The removable covers of a warehouse truck, 2 to 3.4 mm thick, are each held along their edges by M6 screws, and every screw needs a fixing on the truck's welded mild-steel frame. The screw stands square to the cover, about 12 mm from the frame face that carries the fixing, and the cover lies flat on it. Mechanics open the covers at each service, indoors and in the dry, so the thread must last; 16 go into a truck, 3,200 a year.

The part has to put a lasting M6 thread 12 mm off a frame face, 3,200 times a year, so it should be as plain as possible. It is a laser-cut rectangle of S235, which welds readily to the mild-steel frame.

- **Thickness, 6 mm:** this gives an M6 screw six full turns of thread, where the thin cover itself could give two or three.
- **Size, 24 x 30 mm:** the hole is in the middle, so it lies 12 mm from either long edge. Either long edge can go against the frame, and either face against the cover.
- **Weld edge:** the 30 mm side stands against the frame and gives the longer seam.

The thread is tapped after welding, so spatter and heat can't spoil it, and it is masked when the frame is painted.

CAD program (FreeCAD, mm):

```python
"""Cover tab."""

import FreeCAD as App
import Part
from FreeCAD import Vector

TAB_L, TAB_W, TAB_T = 24, 30, 6

bores = [(6, [(0, 0)])]

plate = Part.makeBox(TAB_L, TAB_W, TAB_T, Vector(-TAB_L / 2, -TAB_W / 2, 0))
for d, points in bores:
    for x, y in points:
        plate = plate.cut(Part.makeCylinder(d / 2, TAB_T, Vector(x, y, 0)))

result = plate
Part.show(result)
```
